- Front handle of a smoothing hand plane; the palm rests on it and presses down with 100 N.
- Datum: its seat on the plane's body, a flat inside a raised ring 28.6 mm across and 2 mm high.
- A boss 13 mm across rises 9.5 mm from the middle of the seat.
- A 5.49 mm rod stands on the boss and ends 56.9 mm above the seat.
- A slotted nut, 11 mm across and 16 mm long, goes on the rod from above and must grip its top 8.5 mm. Its clamping pull goes through the knob.
- Must be pleasant in a bare, sweaty hand, in a cold shop.
- Number needed: 20,000 a year.

Wood feels warm in a cold shop, and beech is hard enough to be clamped. The knob is turned with its grain along the axis, so the nut squeezes it endways, where wood is strongest. It is sanded and lacquered against sweat.

It is 64 mm high and about 41 mm across at the crown, to fill the palm, with a waist below for the fingers. The foot is 27.6 mm across and sits in the ring with 0.5 mm of room all round, so the ring locates it. The 16 mm bore over the boss is 11 mm deep and touches nothing. On the ring of wood left between them, 100 N makes only 0.25 MPa.

The nut's bore is 11.5 mm wide and ends 48.4 mm above the seat, which gives the nut its 8.5 mm of rod. A 6.5 mm hole clears the rod.

The part in CadQuery (millimetres):

```python
"""Knob."""

import cadquery as cq

KNOB_FOOT_R = 13.8
KNOB_H = 64
KNOB_SIDE = [(KNOB_FOOT_R, 0), (12.3, 8.6), (13.7, 28.4), (19.2, 40.6), (5, KNOB_H)]  # ends of tangent arcs
BARREL_D = 11
BARREL_L = 16
NUT_BORE_D = BARREL_D + 0.5
BORE_D = 6.5
BOSS_BORE_D = 16
BOSS_BORE = 11
KNOB_NUT_SEAT = KNOB_H - BARREL_L + 0.4

# the first arc leaves the foot upright, so its centre is level with the foot
foot_dx = KNOB_FOOT_R - KNOB_SIDE[1][0]
foot_arc_r = (foot_dx**2 + KNOB_SIDE[1][1] ** 2) / (2 * foot_dx)

knob = (
    cq.Workplane("XZ")
    .moveTo(*KNOB_SIDE[0])
    .radiusArc(KNOB_SIDE[1], -foot_arc_r)
    .tangentArcPoint(KNOB_SIDE[2], relative=False)
    .tangentArcPoint(KNOB_SIDE[3], relative=False)
    .tangentArcPoint(KNOB_SIDE[4], relative=False)
    .lineTo(0, KNOB_H)
    .lineTo(0, 0)
    .close()
    .revolve(360, (0, 0), (0, 1))
)

# nut bore from the top, with the screw bore through
knob = knob.copyWorkplane(cq.Workplane("XY", origin=(0, 0, KNOB_H))).cboreHole(
    BORE_D, NUT_BORE_D, KNOB_H - KNOB_NUT_SEAT
)

# boss bore from the foot
knob = knob.copyWorkplane(cq.Workplane("XY")).circle(BOSS_BORE_D / 2).cutBlind(BOSS_BORE)

result = knob
```
